Design the cover that shields a small quadcopter's circuit boards and carries its camera. The datum is the centre of the frame plate's top face, with y aft and z up. Boards and sockets fill y = ±14 up to z = 10.7. Blades sweep circles of 24.15 mm radius round (±26.5, ±26.5), from z = 12.9 to 17. Three 2 mm screws come from below at (0, -20.2) and (±5, 19.9) and reach z = 4.5. The plate's rear tongue is 14.6 mm wide and ends at y = 22.2. The battery's top is at z = -6 under the nose.

The lens front is centred at y = -8.9, z = 29.2, looking forward and 27 degrees up. Its barrel is 8 mm across from 5.3 to 7.4 mm behind the front. Boards 14 x 12.2 mm follow, from 9 to 14.9 mm behind the front with their chips, on 1.4 mm foam, and their wires come from below. A thumb presses the top with 30 N. Make 3,000 a year, with two mould slides at most.

Knocks and thin walls suggest polycarbonate, injection moulded. A 2 mm deck bridges the boards with its underside at z = 12.6, 1.9 mm over the sockets. Its wings reach x = 12.9, where their tips stay 2 mm outside the blade circles. The rear pillar can't: its top corner would be 23.7 mm from a rotor axis, so bevels let the blade tips pass.

The lens barrel lies in a fork, and the foam rests on a saddle and back rest. Cores rise through the deck to form the backs of fork and back rest. They shut on the cavity at 3 degrees, so only the sunk panels at nose and tail need slides. The rear window also lets the camera's wires up.

Nose, saddle, pillar and tail are hollowed from below. Left solid, the nose's front would be 4 mm thick and the saddle up to 4.9 mm, beside a 2 mm deck; they would sink and might hold voids. The nose's hollow runs out through the lip and leaves a front wall of 1.9 to 2.6 mm, with at least 1.2 mm behind the sunk panel. The saddle keeps a 2 mm skin. A fork 3.6 mm thick would sink too, but is too thin to core, so it is only 1.8 to 2.4 mm thick. The front screw's boss stays up to 2.9 mm thick beside its pilot, and may still sink a little. The screws form their threads in 1.8 mm pilots. The tail fits round the plate's tongue with 0.2 mm play, and the nose lip stops 1.2 mm above the battery. The core windows weaken the deck, and a hollow saddle stiffens it less than a solid one, so the 30 N press must be tested.

CAD program (build123d, mm):

```python
"""Canopy."""

import functools
import math
from build123d import *

DIAGONAL = 75
ARM = round(DIAGONAL / math.sqrt(8), 1)         # each rotor axis from the two centre planes
DRAFT = 1
SHUT_OFF = 3                                    # draft of a window whose core shuts on the cavity
SIDES = (1, -1)
TAIL_TONGUE_X = 7.3
TONGUE_Y = 22.2
CANOPY_SCREWS = [(0, -20.2), (5, 19.9), (-5, 19.9)]  # from below
FIT = 0.2                                       # round the plate's rear tongue
WALL, RIB = 1.2, 1
DECK_Z, DECK_UNDER = 14.6, 12.6
LIP_Z, FOOT_Z = -4.8, -3                        # the lip ends in a flat sole, 1.2 clear of the pack
SPINE_NOSE = [(0, -30.8), (4.2, -30.8), (6, -28.2), (6.1, -26.4), (7.8, -23.4)]
SPINE_ARCS = [[(7.8, -23.4), (4.6, -21.9), (3.3, -17.5)], [(3.3, -17.5), (6.2, -9.7), (13.2, -3.9)], [(13.2, 3.9), (7.2, 9.8), (4.2, 16)]]
SPINE_TAIL = [(4.2, 16), (4.2, 24), (0, 24)]
SPINE_TOP = [(-30.4, -4), (-29.4, 5.2), (-26, 7.5), (-12.3, DECK_Z, 22), (19.6, DECK_Z), (23.5, 7)]
SPINE_EDGE_R, NOSE_R = 0.5, 1.5
NOSE_UNDER = [SPINE_TOP[0], (-28.8, LIP_Z), (-26.3, LIP_Z), (-26.1, 0), (-18.1, 0)]
ARCH = [(-17.6, 9), (-17, 10), (-12, 12.3), (-7, DECK_UNDER), (14.8, DECK_UNDER), (15.6, 11.9), (15.9, 6.5), (17.4, 4.4)]
NOSE_FOOT = [(7.4, -23.4), (6.2, -20.8), (3.2, -18.4)]
TAIL_FRONT, TAIL_BACK, BOX_BACK = 17.6, 23.5, 27.7
TAIL_UNDER = [(TAIL_FRONT + 0.2, FOOT_Z), (TAIL_BACK, FOOT_Z), (BOX_BACK, 0)]
TAIL_X, TAIL_TOP_X, TAIL_Z, TAIL_TIP_Z, TAIL_TIP_Y, TAIL_CHAMFER = 12.2, 6, 7, 3.6, 22, 1.4
BOX_X, BOX_Z = 5.7, 5.2
BOX_RECESS = (8.6, 3.4, 0.9, 2.6)               # width, height, depth, height of its middle
BOX_RECESS_FLOOR = (7, 3.2)
NOSE_RECESS = (6.8, 7.2, 0.7)
NOSE_BUTTON = (4.4, 3.8, 0.5, 0.9)
PILLAR_GROOVE_W, PILLAR_GROOVE_DEPTH = 2.4, 0.6
PILLAR_BEVEL, PILLAR_BEVEL_DEPTH = 1.9, 6       # the bevels let the rear blade tips pass
HORN_L, HORN_H = 2.4, 0.35                      # the groove's two ridges run out on the deck
WING_ROOT_X, WING_TIP_Z, WING_PANEL_H = 7.4, 13.4, 0.5
WING_PANEL = [(-0.2, 5.4), (1.9, 5.4), (5.3, 3.3)]
FORK_X = 6.6
FORK = [(-6.6, DECK_UNDER + 1), (-6.4, 22.8), (-5.3, 26), (-4.7, 26.5), (-3.2, 26.5), (-4.35, 23.2), (-4.2, DECK_UNDER + 1)]
FORK_WINDOW_X, FORK_WINDOW_Y = 2.6, -2.8        # the core rises through the deck behind the fork's tips; at their height
SADDLE_X, SADDLE_FRONT, SADDLE_SKIN, BACK_Y, BACK_Z = 5, -2.4, 2, 5.9, 21
WINDOW_X, WINDOW_Y = 4.1, (3.7, 8.4)
BOSS_D, PILOT_D, PILOT_LEAD_IN, PILOT_DEPTHS = 4.2, 1.8, 0.3, (9, 5.5, 5.5)  # for thread-forming screws, cored up to the roof
NOSE_ROOM = [(4.4, -27.8), (5.4, -24.1), (3.2, -22.3)]  # cored from below, through the lip, for even walls
PILLAR_ROOM_X, TAIL_ROOM_Z = 2.6, 5.4
CAMERA_TILT, LENS_Y, LENS_Z = 27, -8.9, 29.2
LENS = [(9.8, 2.3), (8.2, 3.2), (7, 5.3), (8, 7.4)]  # diameter, and where it ends
CAMERA_H = 12.2
SENSOR_AT = 9
SENDER_AT = 13.2
CAMERA_BOARD_T = 0.9
CHIP_H = 0.8
TAPE_T = 1.4
SEAT_UNDER, SEAT_BEHIND = -CAMERA_H / 2 - TAPE_T, SENDER_AT + CAMERA_BOARD_T + CHIP_H + TAPE_T


def level(z):
    return Plane.XY.offset(z)


def across(y):
    """A sketch plane square to y with x and z as its axes; its normal points forward."""
    return Plane.XZ.offset(-y)


def both_sides(half):
    """The corners of an outline that is symmetric in its first coordinate."""
    return [*half, *((-u, v) for u, v in reversed(half) if u)]


def outline(corners, plane=Plane.XY):
    """A closed polygon; a corner's third number is its radius."""
    with BuildSketch(plane, mode=Mode.PRIVATE) as sketch:
        with BuildLine():
            Polyline(*(corner[:2] for corner in corners), close=True)
        make_face()
        for u, v, radius in (corner for corner in corners if len(corner) == 3):
            fillet(sketch.vertices().sort_by_distance((u, v))[0], radius)
    return sketch.sketch


def drafted(plan, height, taper=DRAFT):
    """A flat plan drawn up, or down if the height is negative, narrowing as it goes."""
    face = plan.face()
    body = Solid.extrude(face, (0, 0, height))
    walls = [f for f in body.faces() if abs(f.normal_at().Z) < 0.5]
    return body.draft(walls, Plane(face.center(), z_dir=(0, 0, height)), taper)


def on_camera(behind, above):
    """y and z in the airframe of a point behind the lens's front and above its axis."""
    c, s = math.cos(math.radians(CAMERA_TILT)), math.sin(math.radians(CAMERA_TILT))
    return LENS_Y + behind * c + above * s, LENS_Z - behind * s + above * c


def spine_plan(z):
    with BuildSketch(level(z), mode=Mode.PRIVATE) as plan:
        with BuildLine():
            Polyline(*SPINE_NOSE)
            for arc in SPINE_ARCS:
                ThreePointArc(*arc)
            Line(SPINE_ARCS[1][-1], SPINE_ARCS[2][0])
            Polyline(*SPINE_TAIL)
            mirror(about=Plane.YZ)
        make_face()
    return plan.sketch


def prism(plan, side, front=None, taper=DRAFT):
    """A drafted plan, trimmed to an outline from the side and to one from the front."""
    with BuildPart(mode=Mode.PRIVATE) as body:
        add(drafted(plan, max(corner[1] for corner in side) - plan.face().center().Z + 0.1, taper))
        extrude(outline(side, Plane.YZ.offset(-ARM)), amount=2 * ARM, dir=(1, 0, 0), mode=Mode.INTERSECT)
        if front:
            extrude(outline(front, across(0)), amount=2 * ARM, dir=(0, 1, 0), mode=Mode.INTERSECT)
    return body.part


def pocket(half_plan, z0, z1):
    """A room that is open below, with draft."""
    return drafted(outline(both_sides(half_plan), level(z0)), z1 - z0)


@functools.cache
def canopy_rooms():
    """All that is hollowed from below."""
    below = FOOT_Z - 0.5
    roof = [(y + 0.6, z - 1.5) for y, z, *_ in SPINE_TOP[1:4]]
    inner, back = TAIL_FRONT + WALL, TONGUE_Y + FIT
    box_x, box_y = BOX_X - WALL, BOX_BACK - BOX_RECESS[2] - WALL
    pilot = lambda depth: [(0, -0.1), (PILOT_D / 2 + PILOT_LEAD_IN, -0.1), (PILOT_D / 2, PILOT_LEAD_IN), (PILOT_D / 2 - depth * math.tan(math.radians(DRAFT / 2)), depth), (0, depth)]
    lean = [on_camera(SEAT_BEHIND + RIB, above) for above in (SEAT_UNDER - 2, -1.3)]
    root, tip, knee = DECK_UNDER - 1, FORK[-3], FORK[-2]
    tip_flare, knee_flare = ((z - root) * math.tan(math.radians(SHUT_OFF)) for _, z in (tip, knee))
    fork_back = [(knee[0] - knee_flare, root), knee, tip, (FORK_WINDOW_Y, tip[1]), (FORK_WINDOW_Y + tip_flare, root)]
    window = [(WINDOW_X, WINDOW_Y[0] - 1), (WINDOW_X, WINDOW_Y[1])]
    saddle = [(SADDLE_X - WALL, FORK_WINDOW_Y + tip_flare + WALL), (SADDLE_X - WALL, WINDOW_Y[0])]
    saddle_roof = [on_camera(behind, SEAT_UNDER - SADDLE_SKIN) for behind in (11.1, 20)]  # runs out at the deck's underside
    rooms = [
        prism(outline(both_sides(NOSE_ROOM), level(LIP_Z - 0.5)), [(roof[0][0], LIP_Z - 0.5), *roof, (roof[-1][0], LIP_Z - 0.5)]),
        prism(outline(both_sides(saddle), level(root)), [(saddle_roof[0][0], root), *saddle_roof]),
        *(Pos(*screw) * Solid.revolve(outline(pilot(depth), Plane.XZ).face(), 360, Axis.Z) for screw, depth in zip(CANOPY_SCREWS, PILOT_DEPTHS)),
        pocket([(TAIL_TONGUE_X + FIT + 0.05, back + 0.05), (TAIL_TONGUE_X + FIT + 0.05, TAIL_FRONT - 1)], below, 0),
        pocket([(box_x, box_y), (box_x, back + WALL)], below, BOX_Z - WALL),
        prism(outline(both_sides([(PILLAR_ROOM_X, back), (PILLAR_ROOM_X, 14)]), level(-1)), [(13, -1), (back, -1), (back, TAIL_ROOM_Z), (20.7, TAIL_ROOM_Z + 0.6), (17.6, DECK_UNDER), (13, DECK_UNDER)]),
        prism(outline(both_sides(window), level(root)), [(WINDOW_Y[0] - 0.2, root), (WINDOW_Y[0], DECK_Z + 1), lean[1], (WINDOW_Y[1] + 1, lean[1][1]), (WINDOW_Y[1] + 1, root)], taper=SHUT_OFF),
    ]
    for side in SIDES:
        x0, x1 = FORK_WINDOW_X - tip_flare, FORK_X + tip_flare
        finger = [(side * x, y) for x, y in ((x0, FORK[0][0]), (x1, FORK[0][0]), (x1, 0), (x0, 0))]
        x0, x1 = CANOPY_SCREWS[-2][0] + BOSS_D / 2, TAIL_X - TAIL_CHAMFER - 0.5
        end = [(side * x, y) for x, y in ((x0, inner + 0.1), (x1, inner + 0.1), (x1, TAIL_TIP_Y - 0.5), (x0, TAIL_TIP_Y - 0.1))]
        ceiling = both_sides([(TAIL_X, below), (TAIL_X, TAIL_TIP_Z - 1.4), (TAIL_TOP_X, TAIL_Z - 1.4)])
        rooms.append(prism(outline(end, level(below)), [(inner, below), (back, below), (back, TAIL_Z), (inner, TAIL_Z)], ceiling))
        rooms.append(prism(outline(finger, level(root)), fork_back, taper=SHUT_OFF))
    return rooms


@functools.cache
def make_canopy():
    tail_plan = [(TAIL_X, TAIL_FRONT - 1), (TAIL_X, TAIL_TIP_Y + 0.6), (TAIL_TOP_X, TAIL_BACK + 0.2)]
    tail_front = [(TAIL_X - TAIL_CHAMFER, FOOT_Z), (TAIL_X, FOOT_Z + TAIL_CHAMFER), (TAIL_X, TAIL_TIP_Z), (TAIL_TOP_X, TAIL_Z)]
    tail_side = [(TAIL_FRONT + 0.8, TAIL_Z), ARCH[-1], *TAIL_UNDER, (BOX_BACK - 0.1, BOX_Z), (TAIL_BACK, TAIL_Z)]
    ridge, foot = SPINE_TOP[-2:]
    slope = Plane((0, *ridge), x_dir=(-1, 0, 0), z_dir=(0, foot[0] - ridge[0], foot[1] - ridge[1]))
    slope_length = math.dist(ridge, foot)
    wing_tip_x = SPINE_ARCS[2][0][0]
    with BuildPart() as canopy:
        # spine: nose, arch and rear pillar
        add(prism(spine_plan(LIP_Z), [*SPINE_TOP, (TAIL_BACK, 2), (TAIL_FRONT + 1, 2), *ARCH[::-1], *NOSE_UNDER[:0:-1]]))
        fillet([edge for edge in canopy.edges() if edge.center().Y < SPINE_NOSE[3][1] - 1 and edge.bounding_box().size.Z > BOX_Z], NOSE_R)
        upper = [edge for face in canopy.faces() if face.normal_at().Z > 0.6 for edge in face.edges()]
        fillet([edge for edge in upper if edge.geom_type != GeomType.LINE and SPINE_NOSE[-1][1] < edge.center().Y < TAIL_FRONT], SPINE_EDGE_R)
        add(drafted(outline(both_sides(NOSE_FOOT)), WALL))
        horn = [(ridge[0] - HORN_L, DECK_Z - 0.1), (ridge[0], DECK_Z - 0.1), (ridge[0] - 0.2, DECK_Z + HORN_H)]
        for x in (PILLAR_GROOVE_W / 2, -PILLAR_BEVEL):
            extrude(outline(horn, Plane.YZ.offset(x)), amount=PILLAR_BEVEL - PILLAR_GROOVE_W / 2, dir=(1, 0, 0))
        with BuildSketch(slope):
            add(outline(both_sides([(PILLAR_GROOVE_W / 2 - 0.3, -PILLAR_GROOVE_DEPTH), (PILLAR_GROOVE_W / 2 + 0.3, PILLAR_GROOVE_DEPTH)])))
            for side in SIDES:
                add(outline([(side * PILLAR_BEVEL, 0), (side * PILLAR_BEVEL, 1), (side * (PILLAR_BEVEL + 3), 1), (side * (PILLAR_BEVEL + 3), -PILLAR_BEVEL_DEPTH)][::-side]))
        extrude(amount=slope_length + 3, both=True, mode=Mode.SUBTRACT)
        # side wings: a slope to each tip, with a raised panel
        for side in SIDES:
            bevel = [(side * x, z) for x, z in ((WING_ROOT_X, DECK_Z), (wing_tip_x, WING_TIP_Z), (wing_tip_x, DECK_Z + 1), (WING_ROOT_X, DECK_Z + 1))]
            extrude(outline(bevel, Plane.XZ), amount=TAIL_FRONT, both=True, mode=Mode.SUBTRACT)
            droop = math.degrees(math.atan2(DECK_Z - WING_TIP_Z, wing_tip_x - WING_ROOT_X))
            panel = drafted(outline([*WING_PANEL, *((x, -y) for x, y in WING_PANEL[::-1])]), WING_PANEL_H + 0.2, 40)
            add(Rot(0, 0, 90 - 90 * side) * Pos(WING_ROOT_X, 0, DECK_Z - 0.2) * Rot(0, droop, 0) * panel)
        # tail block and its box
        add(prism(outline(both_sides(tail_plan), level(FOOT_Z)), tail_side, both_sides(tail_front)))
        add(prism(outline(both_sides([(BOX_X, TAIL_FRONT + 2), (BOX_X, BOX_BACK + 1)]), level(FOOT_Z)), tail_side))
        # camera fork, saddle and back rest
        add(prism(outline(both_sides([(FORK_X, FORK[0][0] - 1), (FORK_X, 0)]), level(FORK[0][1])), FORK))
        with BuildSketch(Plane((0, LENS_Y, LENS_Z), x_dir=(1, 0, 0), z_dir=Vector(0, *on_camera(1, 0)) - Vector(0, LENS_Y, LENS_Z))):
            Circle(LENS[-1][0] / 2 + 0.05)
        extrude(amount=SENSOR_AT, mode=Mode.SUBTRACT)
        seat = [(SADDLE_FRONT - 0.1, DECK_Z - 1), on_camera(11.1, SEAT_UNDER), on_camera(SEAT_BEHIND, SEAT_UNDER), on_camera(SEAT_BEHIND, -1), (BACK_Y, BACK_Z), (BACK_Y + 0.15, DECK_Z - 1)]
        add(prism(outline(both_sides([(SADDLE_X + 0.1, SADDLE_FRONT - 1), (SADDLE_X + 0.1, BACK_Y + 1)]), level(DECK_Z - 1)), seat))
        add(canopy_rooms(), mode=Mode.SUBTRACT)
        # panels sunk into nose and tail
        (tip_y, tip_z), (brow_y, brow_z) = SPINE_TOP[:2]
        face = Plane((0, tip_y - tip_z * (brow_y - tip_y) / (brow_z - tip_z), 0), x_dir=(1, 0, 0), z_dir=(0, tip_z - brow_z, brow_y - tip_y))
        with BuildSketch(face):
            Rectangle(*NOSE_RECESS[:2])
        extrude(amount=-NOSE_RECESS[2], taper=12, mode=Mode.SUBTRACT)
        with BuildSketch(face.offset(-NOSE_RECESS[2])), Locations((0, NOSE_BUTTON[3])):
            Rectangle(*NOSE_BUTTON[:2])
        extrude(amount=NOSE_BUTTON[2], taper=12)
        for y, size in ((BOX_BACK, BOX_RECESS[:2]), (BOX_BACK - BOX_RECESS[2], BOX_RECESS_FLOOR)):
            with BuildSketch(across(y)), Locations((0, BOX_RECESS[3])):
                Rectangle(*size)
        loft(mode=Mode.SUBTRACT)
    return canopy.part


result = make_canopy()
```
